The removable side panels of a welding machine are 1.2 mm sheet, 611 mm long, and near the top have screws at their ends only. Between these the top edge would rattle and gape. Each panel needs a part that stiffens the edge and holds it in line with the lid.

Take x from the panel's front edge and z from the deck. The panel's top edge is at z 515. The lid's skirt begins at 515.5, its inner face in the same plane as the panel's, and bends inward from z 531. Behind the panel, the hood's cheek reaches back to x 98 and the rear wall's flange starts at x 579. To fit a panel, one moves it in 10 mm low and then lifts it. Loads are fan vibration and a hand's push. Two per machine, 200 a year.

One bent angle can do both jobs. I make it from 1.5 mm DC01, with legs of 24 and 16 mm, and spot-weld it inside the panel; it is powder-coated with it.

The 24 mm leg stands against the panel from z 500 to 524. Its lower 15 mm gives room for the welds. The upper 9 mm reaches behind the lid's skirt, so lifting the panel hooks its edge in place, and lowering it by 10 mm frees it again.

The 16 mm leg points inward and gives the stiffness. Alone it has 1.5 x 16³ / 12 = 512 mm⁴ against inward and outward bending, about 150 times a 24 mm strip of the bare panel.

At 470 mm, from x 100 to 570, it fills nearly the whole gap: it ends 2 mm short of the hood's cheek and 9 mm short of the rear flange.

The model, in FreeCAD:

```python
"""Side stiffener. Spot-welded inside a side's top edge, it reaches up behind the lid.
Drawn in its own axes: x up, y along the panel, z into the machine. The origin is on the panel's inner face, at the brief's x 335 and z 500"""

import math
import FreeCAD as App
import Part
from FreeCAD import Vector

STIFFENER_X = (100, 570)
STIFFENER_H = 24
STIFFENER_W = 16
STIFFENER_T = 1.5


def folded(height, width, t, r, y):
    """The section of a sheet bent to inner radius r, with its outer corner on the y axis."""
    c = r + t  # the bend's centre, in x and z
    outer_mid = c - (r + t) * math.sqrt(0.5)
    inner_mid = c - r * math.sqrt(0.5)
    edges = [
        Part.LineSegment(Vector(0, y, width), Vector(0, y, c)),
        Part.Arc(Vector(0, y, c), Vector(outer_mid, y, outer_mid), Vector(c, y, 0)),
        Part.LineSegment(Vector(c, y, 0), Vector(height, y, 0)),
        Part.LineSegment(Vector(height, y, 0), Vector(height, y, t)),
        Part.LineSegment(Vector(height, y, t), Vector(c, y, t)),
        Part.Arc(Vector(c, y, t), Vector(inner_mid, y, inner_mid), Vector(t, y, c)),
        Part.LineSegment(Vector(t, y, c), Vector(t, y, width)),
        Part.LineSegment(Vector(t, y, width), Vector(0, y, width)),
    ]
    return Part.Face(Part.Wire([e.toShape() for e in edges]))


length = STIFFENER_X[1] - STIFFENER_X[0]
section = folded(STIFFENER_H, STIFFENER_W, STIFFENER_T, STIFFENER_T, -length / 2)
angle = section.extrude(Vector(0, length, 0))

result = angle
Part.show(result)
```
